- Carries the diaphragm's push down to the valve poppet of an air regulator. Its tip also closes the relief hole in the diaphragm's hub.
- Datum: the top of the poppet's Ø5 nose, valve shut.
- Poppet: a Ø3.5 hole, 4.5 mm deep from the datum, then Ø4.5. The stem must stay in it without loose fasteners, and outlet air from around the stem must get down through this hole.
- Guide: a fixed Ø7 bore from +11.3 to +15 mm, sealed with a bought O-ring, 4 × 1.5 mm. Air pressure is almost equal on both sides.
- Hub: a 90° conical mouth, Ø3 at +16.5 mm.
- Moves 1.5 mm down; push up to 40 N.
- The air stream round it must stay open.
- 100,000 a year, in damp air.

Acetal slides in the guide without corroding and is springy enough to snap into the poppet, so one moulding does the whole job. The tool opens sideways because of the groove and barbs. A separate slide forms the tip, which keeps the parting line off the sealing cone. Tumbling removes the flash.

The foot is a Ø3.3 pin with barbs to Ø4.2 that catch below the 4.5 mm hole. A 1.2 mm slit lets its two legs close as they go in. The slit runs up to +2.5 mm, above the nose, so it also leads the outlet air down.

The shank is only Ø3.6, to leave the stream open. Where the slit cuts it, 6 mm² remain and carry about 7 MPa.

A Ø6.8 land guides it in the bore. Its groove, Ø4.3 × 2 mm, squeezes the O-ring by only 10%, which keeps friction low where there is little pressure to seal.

The part in FreeCAD (millimetres):

```python
"""Stem."""

import FreeCAD as App
import Part
from FreeCAD import Vector

PORT_Z = 137.5
LEDGE = 10.6
STEM_BORE = 7
SEAT = -8.5
RUBBER_T = 1.1
SQUEEZE = 0.2
HUB_T = 1.5
RELIEF_D, RELIEF_SEAT = 2, 3
STEM_D, STEM_SEAL = 3.6, 13.9
SOCKET_D = 3.5
SOCKET_L = 4.5
BARB_D, BARB_W, STEM_SLIT = 4.2, 2, 1.2  # the stem snaps in; its slit leads outlet air under the poppet
STEM_GROOVE = (4.3, 2)
FACE_T = 1.2
NOSE_D = 5
NOSE_H = 3
RUBBER_Z = PORT_Z + LEDGE + RUBBER_T - SQUEEZE
POPPET_Z = PORT_Z + SEAT + SQUEEZE - FACE_T
STEM_Z = POPPET_Z + NOSE_H
STEM_L = RUBBER_Z - HUB_T - STEM_Z


def cylinder(d, low, high):
    return Part.makeCylinder(d / 2, high - low, Vector(0, 0, low))


def cone(d_low, d_high, low, high):
    return Part.makeCone(d_low / 2, d_high / 2, high - low, Vector(0, 0, low))


def tube(outside, bore, low, high):
    return cylinder(outside, low, high).cut(cylinder(bore, low, high))


(groove, width), pin, catch, tip = STEM_GROOVE, SOCKET_D - 0.2, -SOCKET_L - 0.1, STEM_L + (RELIEF_SEAT - RELIEF_D) / 2
foot = catch - 2
shoulder = STEM_L - (STEM_D - RELIEF_SEAT) / 2

barb = cone(pin - 0.2, BARB_D, foot, catch - 0.5).fuse(cylinder(BARB_D, catch - 0.5, catch))
barb = barb.common(Part.makeBox(BARB_W, NOSE_D, STEM_L, Vector(-BARB_W / 2, -NOSE_D / 2, -STEM_L / 2)))

stem = cylinder(pin, foot, 0).multiFuse([
    cylinder(NOSE_D, 0, 1),
    cone(NOSE_D, STEM_D, 1, 1.5),
    cylinder(STEM_D, 1.5, shoulder),
    cone(STEM_D, RELIEF_D, shoulder, tip),
]).removeSplitter()
stem = stem.fuse(barb).removeSplitter()
stem = stem.cut(Part.makeBox(STEM_BORE, STEM_SLIT, STEM_L, Vector(-STEM_BORE / 2, -STEM_SLIT / 2, 2.5 - STEM_L)))
stem = stem.fuse(cylinder(STEM_BORE - 0.2, STEM_SEAL - width / 2 - 1, STEM_SEAL + width / 2 + 1)).removeSplitter()
stem = stem.cut(tube(STEM_BORE, groove, STEM_SEAL - width / 2, STEM_SEAL + width / 2))

result = stem.removeSplitter()
Part.show(result)
```
